Four service openings in a robot's upper arm are closed by flat aluminium covers, and each needs a seal. The opening is 121 mm across. The machined seat around it is flat out to 151 mm, and six M5 screws pass through on a 135 mm circle, evenly spaced. Oily dust and coolant land on the joint while the arm swings, and the seal should survive a cover being taken off and put back. There is no pressure inside. Total need is 1,200 a year.

With oil outside and light screws in a thin cover, the seal should be soft and flat. Nitrile sheet resists the oil, and a steel-rule die cuts ring and holes together, which suits 1,200 plain pieces a year.

The ring is 150 mm outside, just within the flat of the seat, and 121 mm inside, flush with the opening. It is therefore 14.5 mm wide. Each 5.5 mm screw hole keeps 4.25 mm of rubber toward the opening and 4.75 mm toward the outside, so the seal passes each screw on both sides.

I choose 1 mm sheet, squeezed to 0.8. That needs little force from a thin cover and still fills small faults in a machined seat. The screws hold the ring in place, so it needs no glue and lifts off with its cover.

CAD program (CadQuery, mm):

```python
"""Round gasket."""

import math
import cadquery as cq

GASKET_T = 1
COVER_D = 150
COVER_PCD = 135
COVER_MOUTH_D = 121
CLEARANCE = {3: 3.4, 4: 4.5, 5: 5.5, 6: 6.6, 8: 9, 10: 11, 16: 18}


def polar(r, angle):
    return r * math.cos(math.radians(angle)), r * math.sin(math.radians(angle))


def circle_of(pcd, count, start=0):
    return [polar(pcd / 2, start + k * 360 / count) for k in range(count)]


COVER_POINTS = circle_of(COVER_PCD, 6, 42)


gasket = (
    cq.Workplane("XY")
    .circle(COVER_D / 2)
    .circle(COVER_MOUTH_D / 2)
    .extrude(GASKET_T)
    .cut(
        cq.Workplane("XY")
        .pushPoints(COVER_POINTS)
        .circle(CLEARANCE[5] / 2)
        .extrude(GASKET_T)
    )
)

result = gasket
```
